A soup mug needs a lid that seals when tipped, vents in a 1,000 W microwave oven and shows whether the mug is full. Heights are from the mug's brim, radii from its axis.

- Mug: mouth radius 51 mm, narrowing by 3.5° a side; lip radius 53 mm outside. A flange ends in a downturned edge, radius 55.2 to 56 mm, 7.5 mm below the brim, with a groove 1.9 mm deep behind it. The wall there has a radius of 52 mm. A 17 mm wide handle interrupts the edge for 23 mm.
- Seal: hollow silicone ring, 3.5 mm thick, mean radius 52 mm; 56 N squeezes it by up to 0.9 mm.
- Vent flap: 1.5 mm plate within an oval of 52.4 x 27.4 mm. Its 6.06 mm plug is on the axis; its 4.1 mm stud, 3.6 mm long with a 0.1 mm bead, is 20 mm away. The leaf ends 12 mm beyond the axis, opposite the stud, and a fingertip must get under it.
- At most 20 N per finger; -20 to 100 °C.
- 300,000 a year, at low cost.

Clarified polypropylene shows the contents and can be moulded with living hinges, so lid and fastenings become one injection moulding.

Four clips share the ring's 56 N, at about 14 N each. They are moulded spread, on webs 0.3 mm thick, and fold through 80°. Each has a shelf that bears under the flange and a 1.3 mm hook that snaps into the groove. The shelf is drawn 0.6 mm too high, so the latched clip stays sprung. Two side cores form each hook.

The ring sits in a channel 3.1 mm wide, which grips it. The channel's inner wall centres the lid with 0.3 mm of play a side, and its 2 mm roof stiffens the rim between clips.

An oval recess takes the flap. Its steam hole is 6 mm across and widens upward to lead the plug in. The stud's socket is closed toward the food. At the other end a well runs 5.5 mm under the leaf, for the fingertip.

CAD program (CadQuery, mm):

```python
"""Lid, as moulded. z is from the plane of its hinges, 1.6 mm above the mug's brim when latched; the flap's stud is toward +y.
HEIGHT, FLANGE_Z and SEAT_Z are from the table."""

from math import asin, cos, degrees, radians, sin, tan
import cadquery as cq

HEIGHT = 113
MOUTH_R = 51
MUG_WALL = 1.5
MUG_DRAFT = 3.5
FLANGE_R = 56
FLANGE_Z = HEIGHT - 7.5  # its lower edge
FLANGE_LAND = 0.8
EDGE_R = 0.35
LID_WALL = 1.4
LID_R = 55.3
RIM_Z, SKIRT_Z = 3, -3
ROOF_Z = 1  # the channel's roof is thicker than the wall, and stiffens the rim between the clips
RING_R = 52
CORD_D = 3.5
CHANNEL_W, SQUEEZE = 3.1, 0.9  # the channel's walls grip the ring, and at the clips the lip presses so far into it
SPIGOT_R, SPIGOT_Z = 49.3, -8.5  # the channel's inner wall
SPIGOT_PLAY = 0.3  # it centres the lid in the mouth
DOME_R, DOME_Z, SHOULDER_R = 49.5, 6.7, 5
PANEL_R, PANEL_Z = 36.5, 7.4
SCALLOP_R, SCALLOP_AT = 13, 45
OVAL_A, OVAL_B, FLOOR_Z = 14, 26.5, 5.7
WELL_Y, WELL_R, WELL_Z = -6.5, 40, 0  # the finger well: its curved wall and its floor
WELL_A, WELL_B = 8, 20.5
VENT_D, VENT_FLARE, VENT_LAND = 6, 0.4, 0.5  # above a straight land the steam hole widens, and leads the plug in
STUD_D, STUD_Y = 4, 20
SOCKET_L, SOCKET_WALL = 4, 0.9  # a socket that is closed toward the food takes the flap's stud
WEB_T, WEB_R = 0.3, 0.5  # the clips' living hinges, and the radii at their shoulders
WEB_L = 2  # a clip's hinge, from shoulder to shoulder
CLIPS, HINGE_R, CLIP_FOLD = 4, 59, 80  # all spread alike, as they leave the mould, and fold so far to latch
CLIP_W, CLIP_L, CLIP_T = 30.5, 27, 1.5
CLIP_STRAIGHT = 4  # the sides run parallel so far
CLIP_BOW = [(WEB_L / 2, -WEB_T / 2), (5, -0.4), (10, -1.7), (15, -4.2), (20, -6), (CLIP_L + 0.5, -3.8)]  # its underside
CATCH_W, CATCH_T, CATCH_BLEND, SHELF_SLOPE = 23, 1.4, 0.5, 12  # a shelf that bears under the flange's edge
HOOK_H, HOOK_SLOPE = 1.3, 75  # its hook rises behind that edge
NOSE_H, NOSE_T, NOSE_PLAY = 0.1, 0.8, 0.2  # a ramp from the nose to the hook draws the lid down; the nose stops at the wall
PRELOAD = 0.6  # lug, web and tongue spring so far when latched, and each clip pulls with about 14 N
FIELD_FROM, FIELD_L, FIELD_W, FIELD_H = 4.5, 8, 24, 0.15  # the low field on which the catch stands
BEAD_H, BEAD_AT, BEAD_L = 0.1, 2.5, 1  # the stud's bead lies in a groove of the socket
SEAT_Z = HEIGHT - ROOF_Z + CORD_D - SQUEEZE


def bore(z):
    """The mug's inside radius at a height."""
    return MOUTH_R - (HEIGHT - z) * tan(radians(MUG_DRAFT))


def rounded(outline, r, *points):
    """Rounds the corners of an outline that lie nearest to the given points."""
    for x, y in points:
        outline.vertices(cq.selectors.NearestToPointSelector((x, y, 0))).fillet(r).reset()
    return outline


def panel(inset):
    """The raised field on the dome, scalloped between the clips."""
    return (
        cq.Workplane("XY", origin=(0, 0, DOME_Z - inset))
        .transformed(rotate=(0, 0, 45))
        .circle(PANEL_R - inset)
        .extrude(PANEL_Z - DOME_Z)
        .polarArray(SCALLOP_AT, 0, 360, CLIPS)
        .circle(SCALLOP_R + inset)
        .cutBlind(PANEL_Z - DOME_Z)
        .edges("|Z")
        .fillet(1)
        .faces(">Z")
        .edges()
        .fillet(0.5)
    )


def recess(grow):
    """The oval recess and its finger well, grown by so much at their sides and floors."""
    depth = PANEL_Z - WELL_Z
    wall = cq.Solid.makeCone(
        WELL_R + grow - 1, WELL_R + grow, depth, pnt=cq.Vector(0, WELL_Y - WELL_R, FLOOR_Z - depth)
    )
    well = (
        cq.Workplane("XY", origin=(0, 0, WELL_Z - grow))
        .ellipse(WELL_A + grow / 2, WELL_B + grow / 2)
        .workplane(offset=FLOOR_Z - WELL_Z)
        .ellipse(OVAL_A - 0.5 + grow / 2, OVAL_B - 0.5 + grow / 2)
        .loft()
        .intersect(cq.Workplane(obj=wall))
        .faces("<Z")
        .edges()
        .fillet(0.6)
    )
    oval = (
        cq.Workplane("XY", origin=(0, 0, FLOOR_Z - grow))
        .ellipse(OVAL_A + grow, OVAL_B + grow)
        .extrude(PANEL_Z - FLOOR_Z)
    )
    return well.union(oval)


def lug():
    """Carries a straight hinge on the round rim, toward +x, and half of its web."""
    end = HINGE_R - WEB_L / 2
    root, top = (end, WEB_T / 2), (LID_R + 0.5, RIM_Z)
    points = [(MOUTH_R, -WEB_T / 2), (HINGE_R, -WEB_T / 2), (HINGE_R, WEB_T / 2), root, (end, 0.8), top, (MOUTH_R, RIM_Z)]
    side = cq.Sketch().polygon([*points, points[0]])
    side = rounded(side, 4, top)
    side = rounded(side, WEB_R, root)
    return (
        cq.Workplane("XZ", origin=(0, CLIP_W / 2, 0))
        .placeSketch(side)
        .extrude(CLIP_W)
        .cut(cq.Workplane("XY").cylinder(2 * ROOF_Z + 1, LID_R - 0.5))
    )


def bow(low, high, width):
    """A strip along a clip's underside, between two heights above it."""
    under = [(s, z + low) for s, z in CLIP_BOW]
    over = [(s, z + high) for s, z in reversed(CLIP_BOW)]
    return (
        cq.Workplane("XZ", origin=(0, width / 2, 0))
        .spline(under)
        .lineTo(*over[0])
        .spline(over)
        .close()
        .extrude(width)
    )


def catch_section():
    """The catch as it lies latched round the flange's edge: root, notch, crest and nose on top, and back along its underside."""
    out = cq.Vector(cos(radians(SHELF_SLOPE)), -sin(radians(SHELF_SLOPE)))
    up = cq.Vector(-cos(radians(HOOK_SLOPE)), sin(radians(HOOK_SLOPE)))
    under = cq.Vector(out.y, -out.x) * CATCH_T
    notch = cq.Vector(FLANGE_R - FLANGE_LAND, FLANGE_Z - SEAT_Z + PRELOAD)
    nose = cq.Vector(bore(FLANGE_Z) + MUG_WALL + NOSE_PLAY, notch.y + NOSE_H)
    root = notch + out * 6.5
    crest = notch + up * (HOOK_H / up.y)
    points = [root, notch, crest, nose, nose - cq.Vector(0, NOSE_T), notch + under, root + under]
    return [(p.x, p.y) for p in points]


def catch():
    """The hook under a clip. It is drawn latched, and then swung out with the clip."""
    points = catch_section()
    span = 2 * degrees(asin(CATCH_W / 2 / HINGE_R))
    section = rounded(cq.Sketch().polygon([*points, points[0]]), EDGE_R, *points[1:-1])
    return (
        cq.Workplane("XZ")
        .placeSketch(section)
        .revolve(span, (0, 0, 0), (0, 1, 0))
        .rotate((0, 0, 0), (0, 0, 1), -span / 2)
        .translate((-HINGE_R, 0, 0))
        .rotate((0, 0, 0), (0, 1, 0), -CLIP_FOLD)
    )


def clip():
    """One clip with half of its web, spread along +x from the middle of the hinge."""
    # The catch ends inside the tongue, and is blended into its field
    field = bow(-FIELD_H, CLIP_T / 2, FIELD_W).intersect(
        cq.Workplane("XY", origin=(FIELD_FROM, 0, 0)).box(FIELD_L, CLIP_W, CLIP_L, centered=(False, True, True))
    )
    tongue = (
        catch()
        .cut(bow(CLIP_T / 3, 10, CLIP_W))
        .union(field)
        .edges()
        .filter(lambda e: CATCH_W - 1 < e.Length() < FIELD_W - 0.1)
        .fillet(CATCH_BLEND)
    )
    side = (
        bow(0, CLIP_T, CLIP_W + 2)
        .union(cq.Workplane("XY").box(WEB_L / 2, CLIP_W + 2, WEB_T, centered=(False, True, True)))
        .edges(cq.selectors.NearestToPointSelector((WEB_L / 2, 0, WEB_T / 2)))
        .fillet(WEB_R)
    )
    # Outline: parallel sides, then half an ellipse
    outline = (
        cq.Workplane("XY", origin=(0, 0, -CLIP_L / 2))
        .moveTo(CLIP_STRAIGHT, CLIP_W / 2)
        .lineTo(-WEB_L, CLIP_W / 2)
        .lineTo(-WEB_L, -CLIP_W / 2)
        .lineTo(CLIP_STRAIGHT, -CLIP_W / 2)
        .ellipseArc(CLIP_L - CLIP_STRAIGHT, CLIP_W / 2, -90, 90)
        .close()
        .extrude(CLIP_L)
    )
    return (
        tongue.union(side)
        .intersect(outline)
        .faces()
        .filter(lambda f: f.normalAt().z > 0.5)
        .sort(lambda f: f.Area())
        .last()
        .edges("not <X")
        .fillet(0.5)
    )


def beaded(r, length):
    """The room in the socket for the flap's stud: a pin with a round bead and a chamfered end, hanging from the origin."""
    return (
        cq.Workplane("XZ")
        .moveTo(r, BEAD_L / 2 - BEAD_AT)
        .threePointArc((r + BEAD_H, -BEAD_AT), (r, -BEAD_L / 2 - BEAD_AT))
        .lineTo(r, 0.4 - length)
        .lineTo(r - 0.3, -length)
        .lineTo(0, -length)
        .lineTo(0, 0)
        .lineTo(r, 0)
        .close()
        .revolve(360, (0, 0, 0), (0, 1, 0))
    )


shoulder, inside = (DOME_R - 2, DOME_Z), (DOME_R - 2.8, DOME_Z - LID_WALL)
channel = [(RING_R + CHANNEL_W / 2, ROOF_Z), (RING_R - CHANNEL_W / 2, ROOF_Z)]
ledge = (SPIGOT_R - 0.2, ROOF_Z)

# Dome, rim, skirt, channel and spigot
section = cq.Sketch().polygon([
    (0, DOME_Z), shoulder, (DOME_R, RIM_Z), (LID_R - 0.1, RIM_Z), (LID_R, -WEB_T / 2), (LID_R - 0.1, SKIRT_Z),
    (LID_R - 0.1 - LID_WALL, SKIRT_Z), *channel, (bore(SEAT_Z + SPIGOT_Z) - SPIGOT_PLAY, SPIGOT_Z), (SPIGOT_R, SPIGOT_Z),
    ledge, inside, (0, DOME_Z - LID_WALL), (0, DOME_Z),
])
section = rounded(section, SHOULDER_R, shoulder)
section = rounded(section, SHOULDER_R - LID_WALL, inside)
section = rounded(section, 1.8, (LID_R - 0.1, RIM_Z))
section = rounded(section, 0.6, (DOME_R, RIM_Z), *channel)
section = rounded(section, 2, ledge)
lid = cq.Workplane("XZ").placeSketch(section).revolve(360, (0, 0, 0), (0, 1, 0))

# Panel and recess, each with an even wall
lid = (
    lid.union(panel(0))
    .cut(panel(LID_WALL))
    .union(recess(LID_WALL))
    .cut(recess(0))
    .faces(">Z")
    .edges(cq.selectors.NearestToPointSelector((0, 0, PANEL_Z)))
    .fillet(0.4)
)

# Clips
arm = lug().union(clip().translate((HINGE_R, 0, 0)))
for i in range(CLIPS):
    lid = lid.union(arm.rotate((0, 0, 0), (0, 0, 1), i * 360 / CLIPS))

# Steam hole, and the socket of the flap
vent = cq.Workplane("XY", origin=(0, 0, FLOOR_Z)).circle(VENT_D / 2).extrude(-LID_WALL)
flare = cq.Solid.makeCone(
    VENT_D / 2, VENT_D / 2 + VENT_FLARE, LID_WALL - VENT_LAND, pnt=cq.Vector(0, 0, FLOOR_Z - LID_WALL + VENT_LAND)
)
socket = cq.Solid.makeCone(
    STUD_D / 2 + SOCKET_WALL,
    STUD_D / 2 + SOCKET_WALL + 0.1,
    SOCKET_L + SOCKET_WALL,
    pnt=cq.Vector(0, STUD_Y, FLOOR_Z - SOCKET_L - SOCKET_WALL),
)
lid = (
    lid.cut(vent)
    .cut(cq.Workplane(obj=flare))
    .union(cq.Workplane(obj=socket))
    .cut(beaded(STUD_D / 2, SOCKET_L).translate((0, STUD_Y, FLOOR_Z)))
)

result = lid
```
